- Keeps lint and pet hair (fluff over 2 mm) out of the air inlet under a gas water heater. The owner pulls it out to the front and cleans it, without tools.
- Datum: heater axis; the pan's underside is 52 mm above the floor.
- It covers a 130 mm square opening centred on the axis.
- It slides on two ledges, 1 mm below the pan. They start 68 mm from the centre line, and their side guides are 152 mm apart. They run from 120 mm in front of the axis to 80 mm behind; their front ends may serve as stops.
- The casing's front is 227 mm from the axis.
- Air: up to 4 L/s, for less than 2 Pa of draught.
- Damp floor, and washing under a tap.
- 100,000 a year.

The screen must pass air easily, slide in a 1 mm gap and survive washing. I use 0.5 mm galvanised sheet, which leaves half the gap as play. It is slotted and blanked in a compound die, and then the lip is bent.

Fifty slots of 58 x 1.5 mm lie within the 130 mm opening. They give about 4,300 mm², so 4 L/s passes at 0.9 m/s and costs roughly 1.4 Pa. The slots are three sheet thicknesses wide, which is kind to the punches, and still hold back 2 mm fluff. Bars of 3.5 mm between them keep the sheet flat.

The body is 150.4 mm wide, with 0.8 mm of play to each guide. Its rear corners are cut back to find the rails. Ears 10 mm wide at the front meet the rail ends and stop it.

A 50 mm wide tongue runs forward to 180 mm from the axis. Its edge turns down by 5 mm as a finger grip, and stays hidden under the casing.

The model, in CadQuery:

```python
"""Lint screen. Pulled out to the front by its lip, for cleaning.

The heater axis is x = y = 0 and the front is toward -y. The screen's underside lies on z = 0, the top of the ledges, 51 mm above the floor.
"""

import cadquery as cq

RAIL_X = 76
RAIL_Y0 = -120
RAIL_Y1 = 80
LINT_W = 2 * RAIL_X - 1.6
LINT_T = 0.5
LINT_SLOT = (58, 1.5)
LINT_GRID = (64, 5, 2, 25)
LINT_EAR, GRIP_W, GRIP_Y, GRIP_H, GRIP_BEND = (10, 15), 50, -180, 5, 1  # its stops, and the tongue that it is pulled by


def lint_outline(front):
    """The screen's corners, with its tongue reaching to y = front."""
    x, ear, tongue, step = LINT_W / 2, LINT_W / 2 + LINT_EAR[0], GRIP_W / 2, RAIL_Y0 - LINT_EAR[1]
    half = [(tongue, front), (tongue, step), (ear, step), (ear, RAIL_Y0), (x, RAIL_Y0), (x, RAIL_Y1 - 8), (x - 4, RAIL_Y1)]
    return half + [(-x, y) for x, y in reversed(half)]


screen = (
    cq.Workplane("XY")
    .polyline(lint_outline(GRIP_Y + 5))
    .close()
    .rarray(*LINT_GRID)
    .slot2D(*LINT_SLOT)
    .extrude(LINT_T)
)

bend = GRIP_BEND + LINT_T
lip = (
    cq.Workplane("YZ")
    .moveTo(GRIP_Y, LINT_T - GRIP_H)
    .lineTo(GRIP_Y, LINT_T - bend)
    .tangentArcPoint((bend, bend))
    .lineTo(GRIP_Y + 5, LINT_T)
    .lineTo(GRIP_Y + 5, 0)
    .lineTo(GRIP_Y + bend, 0)
    .tangentArcPoint((-GRIP_BEND, -GRIP_BEND))
    .lineTo(GRIP_Y + LINT_T, LINT_T - GRIP_H)
    .close()
    .extrude(GRIP_W / 2, both=True)
)

result = screen.union(lip)
```
